A tug's two-wheeled drive unit rocks about a lengthwise axis, so that both wheels stay on the floor. You design the upright plate that joins its two side plates and holds one rocker bearing. Two are used per unit, 800 a year.

Origin on the rocker axis, v up:
- Bearing: flanged sintered bush, 18 mm outside, 9 mm long behind a 3 mm flange. It wants an 18 H7 seat.
- A fixed 12 mm pin, 20 mm above the axis, must limit the tilt to 3° each way.
- Side plates: inner faces at ±82, M6 screws at v = +10 and -40.
- A cover lies on top at v = 32, with M5 screws at ±50.
- An 8 mm motor cable and a sensor lead with its 10 mm plug pass through at about v = -36, the lead some 40 mm to one side.

From the flange's back to the motor there are 12 mm. The floor is at v = -90. The bush sees 1.1 kN. Dusty, indoors.

Twelve millimetres of room and screws that enter from the edges settle the thickness. At 10 mm an M6 thread in the edge still has 2 mm of steel on each side, the bush's 9 mm body is fully held, and 2 mm remain to the motor.

The plate is 164 mm wide, to fit between the side plates, and runs from v = 32 down to -62, 28 mm above the floor. It is laser-cut from S235. A slot 116 × 24 mm at v = -36 lets the cables through, with room for the plug on the slant. The laser leaves the slot's edges sharp, and they would chafe the cables, which shift as the unit rocks, so they get a 0.5 mm chamfer on both faces.

The tilt limit is a plain hole. With 14.1 mm round a 12 mm pin there is 1.05 mm of play; at 20 mm from the axis that is 3.0°.

A laser edge is too rough for a bearing fit, so the bush's seat is reamed and gets a 0.5 mm chamfer to start it. Four M6 holes in the sides and two M5 in the top are tapped in a jig.

CAD program (CadQuery, mm):

```python
"""Cross plate. Heights (z) are from the floor, so the rocker axis lies at z = 90 and v = z - 90; the bush's flange rests on the face y = 0."""

import cadquery as cq

CHEEK_X = 82
CHEEK_LOW = 28
UNIT_TOP = 122
CROSS_T = 10
CROSS_SCREW_Z = (50, 100)
HOOD_SCREW_X = 50
CABLE_WINDOW, CABLE_WINDOW_Z = (116, 24), 54
ROCKER_Z = 90
ROCKER_BUSH = 18
LIMIT_Z = 110
LIMIT_HOLE = 14.1
SEAT_CHAMFER = 0.5
WINDOW_CHAMFER = 0.5  # on both faces, so that the slot's edges don't chafe the cables
PX = (1, 0, 0)
PY = (0, 1, 0)
PZ = (0, 0, 1)


def at(x, y, z, way=PZ):
    """A place whose z axis points along way."""
    return cq.Location(cq.Plane((x, y, z), PY if abs(way[0]) > 0.9 else PX, way))


CROSS_EDGE_HOLES = [at(s * CHEEK_X, CROSS_T / 2, z, (s, 0, 0)) for s in (1, -1) for z in CROSS_SCREW_Z]
CROSS_TOP_HOLES = [at(s * HOOD_SCREW_X, CROSS_T / 2, UNIT_TOP) for s in (1, -1)]
PITCH = {5: 0.8, 6: 1}
BLIND = {5: (13, 16), 6: (16, 19)}  # depth of the thread and of the drill


def tapped(places, d):
    """A blind tapped hole from each place along its -z."""
    core, (thread, drill) = (d - PITCH[d]) / 2, BLIND[d]
    tool = (
        cq.Workplane("XZ")
        .polyline([(0, 0), (d / 2, 0), (d / 2, -thread), (core, -thread), (core, -drill), (0, -drill - 0.6 * core)])
        .close()
        .revolve(360, (0, 0, 0), (0, 1, 0))
        .val()
    )
    return [tool.moved(place) for place in places]


plate = (
    cq.Workplane("XZ")
    .moveTo(0, (CHEEK_LOW + UNIT_TOP) / 2)
    .rect(2 * CHEEK_X, UNIT_TOP - CHEEK_LOW)
    .moveTo(0, CABLE_WINDOW_Z)
    .slot2D(*CABLE_WINDOW)
    .moveTo(0, ROCKER_Z)
    .circle(ROCKER_BUSH / 2)
    .moveTo(0, LIMIT_Z)
    .circle(LIMIT_HOLE / 2)
    .extrude(-CROSS_T)
)
plate = plate.edges(cq.selectors.NearestToPointSelector((0, 0, ROCKER_Z))).chamfer(SEAT_CHAMFER)

window = cq.selectors.BoxSelector(
    (-CABLE_WINDOW[0] / 2 - 1, -1, CABLE_WINDOW_Z - CABLE_WINDOW[1] / 2 - 1),
    (CABLE_WINDOW[0] / 2 + 1, CROSS_T + 1, CABLE_WINDOW_Z + CABLE_WINDOW[1] / 2 + 1),
    boundingbox=True,
)
plate = plate.faces("|Y").edges(window).chamfer(WINDOW_CHAMFER)

for hole in tapped(CROSS_EDGE_HOLES, 6) + tapped(CROSS_TOP_HOLES, 5):
    plate = plate.cut(cq.Workplane(obj=hole))

result = plate
```
